A drone's front right arm is a channel, open below, that holds a speed controller and a light. This part closes it. Distances in mm run outward from the hinge axis; heights run up from the channel's rim.
- Channel: 10.6 wide inside, 10.4 between 35.5 and 97. Free from 8 to 115.
- Arm bosses for 1.7 screws end at height 3, at 24 and 100 on the centreline. An 8 mm wire sleeve surrounds the inner one.
- Speed controller: 36 x 9.4 x 1, centred at 62, underside at 8.2. The arm holds it from above; hold it up from below. It sheds about 0.5 W into the propeller's wash.
- Light strip: fills the forward half of the opening from 35 to 89. Its end tabs rest at height 1.2, 2.2 beyond each end.
- Light board: 18 x 9 x 0.8, centred at 62, underside at 4.6, fixed 2.2 aft of the centreline.
- Dry outdoor use. 50,000 a year.

The cover carries little load but has to locate two boards and let air in. Moulded ABS does all of that in one piece, with no slides.

It is a 1.2 mm plate, flush with the rim, with 0.1 mm of gap on each side. The light strip takes the forward half of the opening, which leaves a band only 5.1 mm wide over 54 mm. A rib along its rear edge, up to height 4.4, stiffens that band. It starts at 28, just clear of the wire sleeve.

Two bars at 47 and 77 rise to 8.15 and keep the controller against the arm. Four slots 1.6 mm wide let the wash reach it. A boss and two short ribs carry the light board at 4.6.

The screw heads sink into wells 3.7 mm across, whose 1.2 mm floors meet the arm's bosses.

CAD program (FreeCAD, mm):

```python
"""Front right cover."""

import FreeCAD as App
import Part
from FreeCAD import Vector
import math

WALL = 1.2
DRAFT = 0.7  # degrees
FIT = 0.1  # between mouldings that lie against each other
TINY, SMALL = 1.4, 1.7  # thread-forming screws
PILOT = {TINY: 1.15}
BOSS = {SMALL: 3.6}
WELL = {SMALL: 3.7}
CLEAR = 0.2  # a screw's hole over its shank
FRONT_MOTOR = (130, -102)
FRONT_HINGE = (22, -36.5)
EYE_R = 8
POD_R = 12.5
CLAMP_D = 8
STRIP = (35, 89)  # from, to
COVER_RIB = (3.8, 4.9)  # from, to, across the arm
CONTROLLER = (36, 9.4, 1)  # long, wide, thick
LIGHT_HOLE = 2.2
LIGHT_Z = 4.6
ARM_VENT = (1.1, 2.7)  # from, to across the cover

LENGTH = math.hypot(FRONT_MOTOR[0] - FRONT_HINGE[0], FRONT_MOTOR[1] - FRONT_HINGE[1])
SCREWS = (24, 100)
BOARD = (62, 8.2)
VENTS = ((37, 45), (48.5, 53.5), (70.5, 75.5), (78.5, 87))
SCREW_SEAT = 3
DOWN = Vector(0, 0, -1)


def rise(angle=DRAFT):
    return math.tan(math.radians(angle))


def rect(x0, x1, y0, y1, z):
    """A closed rectangular wire at height z."""
    corners = [Vector(x0, y0, z), Vector(x1, y0, z), Vector(x1, y1, z), Vector(x0, y1, z)]
    return Part.makePolygon(corners + corners[:1])


def rib(x0, x1, y0, y1, top):
    """A rib of the given size at its top, widening by the draft down into the plate."""
    foot = WALL / 2
    by = (top - foot) * rise()
    return Part.makeLoft([rect(x0 - by, x1 + by, y0 - by, y1 + by, foot), rect(x0, x1, y0, y1, top)], True, True)


def slot(x0, x1, y0, y1, z0, z1, r):
    """A block with rounded upright edges."""
    block = Part.makeBox(x1 - x0, y1 - y0, z1 - z0, Vector(x0, y0, z0))
    upright = [e for e in block.Edges if e.BoundBox.ZLength > (z1 - z0) / 2]
    return block.makeFillet(r, upright)


def light_seat(x):
    """The boss of a light board, and two ribs that it lies on."""
    high, deep = LIGHT_Z - WALL / 2, LIGHT_Z - 0.9
    top = Vector(x, LIGHT_HOLE, LIGHT_Z)
    r, lead = PILOT[TINY] / 2, 0.25
    added = [Part.makeCone(BOSS[SMALL] / 2, BOSS[SMALL] / 2 + high * rise(), high, top, DOWN)]
    for x0 in (x + 6, x - 7):
        added.append(rib(x0, x0 + 1, LIGHT_HOLE - 1.2, LIGHT_HOLE + 1.2, LIGHT_Z))
    removed = [
        Part.makeCone(r, r - deep * rise(0.55), deep, top, DOWN),
        Part.makeCone(r + lead, r - 0.1, lead + 0.1, top, DOWN),
    ]
    return added, removed


def make_front_left_cover():
    middle, board_z = BOARD
    start, end = EYE_R + 1, LENGTH - POD_R + WALL - 0.4
    rows = [(start, 6.5), (34, 6.5), (35.5, 6.4), (97, 6.4), (110, 6.5), (end, 6.5)]
    side = [(x, half - WALL - FIT) for x, half in rows]
    points = [Vector(x, -y, 0) for x, y in side] + [Vector(x, y, 0) for x, y in reversed(side)]
    plate = Part.Face(Part.makePolygon(points + points[:1])).extrude(Vector(0, 0, WALL))

    added, removed = [], []
    for x in SCREWS:
        added.append(Part.makeCylinder(WELL[SMALL] / 2 + 1, SCREW_SEAT - WALL / 2, Vector(x, 0, WALL / 2)))
        removed.append(Part.makeCylinder(WELL[SMALL] / 2, SCREW_SEAT - WALL + 1, Vector(x, 0, -1)))
        removed.append(Part.makeCylinder((SMALL + CLEAR) / 2, 12, Vector(x, 0, 0)))
    for x in (middle - CONTROLLER[0] / 2 + 3, middle + CONTROLLER[0] / 2 - 3):  # they hold the speed controller up
        added.append(rib(x - 0.5, x + 0.5, 1, 4.2, board_z - 0.05))
    # the rotor's wash cools the speed controller through these slots
    for x0, x1 in VENTS:
        removed.append(slot(x0, x1, *ARM_VENT, -1, board_z - 2, 0.7))
    removed.append(Part.makeBox(STRIP[1] - STRIP[0] + 2 * FIT, 7, WALL + 1.01, Vector(STRIP[0] - FIT, -7, -1)))
    seat, pilot = light_seat(middle)
    added += seat
    removed += pilot
    added.append(rib(SCREWS[0] + CLAMP_D / 2, SCREWS[1], *COVER_RIB, LIGHT_Z - 0.2))  # it stiffens the span beside the light strip
    return plate.multiFuse(added).cut(removed).removeSplitter()


result = make_front_left_cover().mirror(Vector(0, 0, 0), Vector(0, 1, 0))
Part.show(result)
```
